Each body half of a mine rover is an open trough of 2 mm 5052 aluminium sheet; this part ties its upright walls together at the top, flush with their edges, and carries the sealing lid. Measured from the middle of the opening, the walls' inner faces stand at x ±79.5 mm, the end caps limit the length at y ±246.5 mm and reach in underneath, which leaves 6 mm of depth below the edges, the lid's twelve M4 screws come down at x ±74.5 with y 0, ±118 and ±236 and at x 0 with y ±236, each pulling 75 N against a soft gasket, and four upright M4 pegs on the caps, at (±52, ±237), need locating sideways only. Trays and clamps up to 134 mm wide and 250 mm long must still pass through, and twenty are needed a year.

The part has to be a flat ring that welds to 5052 walls, so I cut it from 5052 plate by laser. The lid screws set the thickness: 5 mm gives seven turns of M4, where 2 mm sheet would give fewer than three. It also stays within the 6 mm of depth.

The outside is 159 by 492 mm, to fill the space between the walls. The window is 135 by 458 mm with 5 mm corners, which lets a 134 mm clamp through and leaves bars 12 mm wide along the sides and 17 mm at the ends. The wider ends have room for the end screws and the pegs.

The peg holes are 4.5 mm and plain, so they locate the caps without pulling them up. The two long upper edges have a 2 mm bevel. The weld fills it and is ground flush, since the gasket lies across that seam. The lid threads are tapped after welding, when the plate has stopped moving.

The part in build123d (millimetres):

```python
"""Deck frame. Tacked between the walls upside down on a flat table, so that it lies flush with their edges, then turned over and welded along its bevels; it ties them above the axles and takes the lid's screws. Drawn the right way up: z = 0 is its underside, and the walls' edges are at z = 5."""

from build123d import *

HALF_W = 163
SHEET = 2
FRAME_T, FRAME_L, WINDOW, WELD_BEVEL = 5, 492, (135, 458), 2  # deck frame
LID_PITCH, LID_EDGE = 118, 7  # lid screws
LID_SCREWS = [(s * (HALF_W / 2 - LID_EDGE), k * LID_PITCH) for s in (-1, 1) for k in range(-2, 3)] + [(0, s * 2 * LID_PITCH) for s in (-1, 1)]
CAP_TOP_SCREW = (52, 237)
CLEAR = {3: 3.4, 4: 4.5, 5: 5.5, 8: 9, 12: 12.2, 16: 16.2}  # clearance holes by thread


def peg_holes():
    return corners_of([2 * v for v in CAP_TOP_SCREW], 0)


def corners_of(size, y):
    return [(sx * size[0] / 2, y + sy * size[1] / 2) for sx in (-1, 1) for sy in (-1, 1)]


with BuildPart() as frame:
    with BuildSketch():
        Rectangle(HALF_W - 2 * SHEET, FRAME_L)
        RectangleRounded(*WINDOW, 5, mode=Mode.SUBTRACT)
        with Locations(*LID_SCREWS):
            Circle(2, mode=Mode.SUBTRACT)  # M4
        with Locations(*peg_holes()):
            Circle(CLEAR[4] / 2, mode=Mode.SUBTRACT)
    extrude(amount=FRAME_T)
    chamfer(frame.faces().sort_by(Axis.Z)[-1].outer_wire().edges().filter_by(Axis.Y), WELD_BEVEL)  # the seam is dressed flush

result = frame.part
```
